- Passes a winch motor's drive from a coil brake to the first sun gear; under load, it turns back and locks the coil.
- Datum: motor side of a fixed cover plate with a 7.6 mm hole; z toward the motor.
- Sun gear: hole 6.1 mm across flats, from z −1.2 to −6.2. Another hub starts at z −6.4.
- Driver: half a crown, radius 8.5 to 12.5 mm, from z 3.4 to its disc at z 17.9; its ends lie 2 mm short of the centre plane.
- Motor shaft's pilot: 6 mm, down to z 3.4; this part steadies it.
- Brake coil: 1.6 mm wire in a 34 mm bore, with two ends pointing inward on opposite sides between 8.1 and 12.6 mm radius.
- 1.1 N m in both directions, greased.
- 20,000 a year.

Three jobs meet on one axis here: a claw for the spring's ends, a bearing for the shaft's pilot, and a drive for the sun. I mould them as one piece in 16MnCr5 by metal injection moulding and case-harden it, since wire ends and pilot both rub on it.

The claw is half a crown of 8.5 to 12.5 mm radius, 14.5 mm high and 2 mm short of the centre plane. With the driver's half it leaves 4 mm gaps, in which each wire end has some lost motion. Inside it stands a boss with a 6.2 mm bore, opening slightly toward the top for draft.

On the other side of the 3 mm disc, a hexagon 6 mm across flats passes the cover and fills 4.2 mm of the sun's 5 mm. It ends there to stay 1 mm clear of the next hub. At 1.1 N m it is lightly loaded, about 26 MPa in shear.

The model, in FreeCAD:

```python
"""Brake follower. z = 0 is the disc's claw side, at z 3.2 from the brief's datum; z runs toward the motor in both."""

import math

import FreeCAD as App
import Part
from FreeCAD import Vector

SUPPORT_T = 5
COLLAR_H = 5.5
GAP = 0.2
NARROW = 5
THIN = 3
CARRIER_AT = SUPPORT_T + COLLAR_H + 0.5
PLANET1_AT = CARRIER_AT + THIN + GAP
COVER_AT = PLANET1_AT + NARROW + GAP
WASHER_T = 1
HEX = 6
DISC_R, DISC_T, CLAW_R, CLAW_H, CLAW_GAP = 16.5, 3, (8.5, 12.5), 14.5, 2
SLEEVE_AT = COVER_AT + WASHER_T
FOLLOWER_AT = SLEEVE_AT + GAP + DISC_T
SUN_STUB = NARROW - 0.8
PILOT_D = 6


def turned(*points):
    """A solid of revolution about z through (radius, z) corners."""
    corners = [Vector(r, 0, z) for r, z in points]
    face = Part.Face(Part.makePolygon(corners + corners[:1]))
    return face.revolve(Vector(0, 0, 0), Vector(0, 0, 1), 360)


def crown(inset, z):
    """The outline of the half crown at height z, with its sides moved in by inset."""
    fillet = 0.5
    r = fillet - inset
    y = CLAW_GAP + fillet
    # Centres of the corner fillets at +x; they stay put as the sides move in
    inner = Vector(math.sqrt((CLAW_R[0] + fillet) ** 2 - y**2), y, z)
    outer = Vector(math.sqrt((CLAW_R[1] - fillet) ** 2 - y**2), y, z)
    inner_angle = math.atan2(inner.y, inner.x)
    outer_angle = math.atan2(outer.y, outer.x)

    def on_fillet(centre, angle):
        return centre + Vector(r * math.cos(angle), r * math.sin(angle), 0)

    def left(p):
        return Vector(-p.x, p.y, p.z)

    down = -math.pi / 2
    in1 = on_fillet(inner, inner_angle - math.pi)
    in2 = on_fillet(inner, (inner_angle - math.pi + down) / 2)
    in3 = on_fillet(inner, down)
    out1 = on_fillet(outer, down)
    out2 = on_fillet(outer, (outer_angle + down) / 2)
    out3 = on_fillet(outer, outer_angle)
    curves = [
        Part.LineSegment(in3, out1),
        Part.Arc(out1, out2, out3),
        Part.Arc(out3, Vector(0, CLAW_R[1] - inset, z), left(out3)),
        Part.Arc(left(out3), left(out2), left(out1)),
        Part.LineSegment(left(out1), left(in3)),
        Part.Arc(left(in3), left(in2), left(in1)),
        Part.Arc(left(in1), Vector(0, CLAW_R[0] + inset, z), in1),
        Part.Arc(in1, in2, in3),
    ]
    return Part.Wire([c.toShape() for c in curves])


def brake_claw():
    """A disc under z = 0 with half a crown on it; a spring end lies at each side of the crown."""
    inset = CLAW_H * math.tan(math.radians(0.7))
    claw = Part.makeLoft([crown(0, 0), crown(inset, CLAW_H)], True, True)
    return Part.makeCylinder(DISC_R, DISC_T, Vector(0, 0, -DISC_T)).fuse(claw)


def hexagon_wire(across_flats, z):
    """A hexagon about z with two of its flats facing along y."""
    r = across_flats / 2 / math.cos(math.radians(30))
    angles = [math.radians(60 * i) for i in range(6)]
    corners = [Vector(r * math.cos(a), r * math.sin(a), z) for a in angles]
    return Part.makePolygon(corners + corners[:1])


# The hexagon narrows away from the disc
hex_length = FOLLOWER_AT - DISC_T - (PLANET1_AT + NARROW - SUN_STUB)
hex_end = HEX - 2 * hex_length * math.tan(math.radians(0.4))
hexagon = Part.makeLoft(
    [hexagon_wire(hex_end, -DISC_T - hex_length), hexagon_wire(HEX, -DISC_T)], True, True
)

follower = (
    brake_claw()
    .fuse(turned((PILOT_D / 2 + 0.1, 0), (5.7, 0), (5.5, CLAW_H - 1), (PILOT_D / 2 + 0.22, CLAW_H - 1)))
    .fuse(hexagon)
)

result = follower
Part.show(result)
```
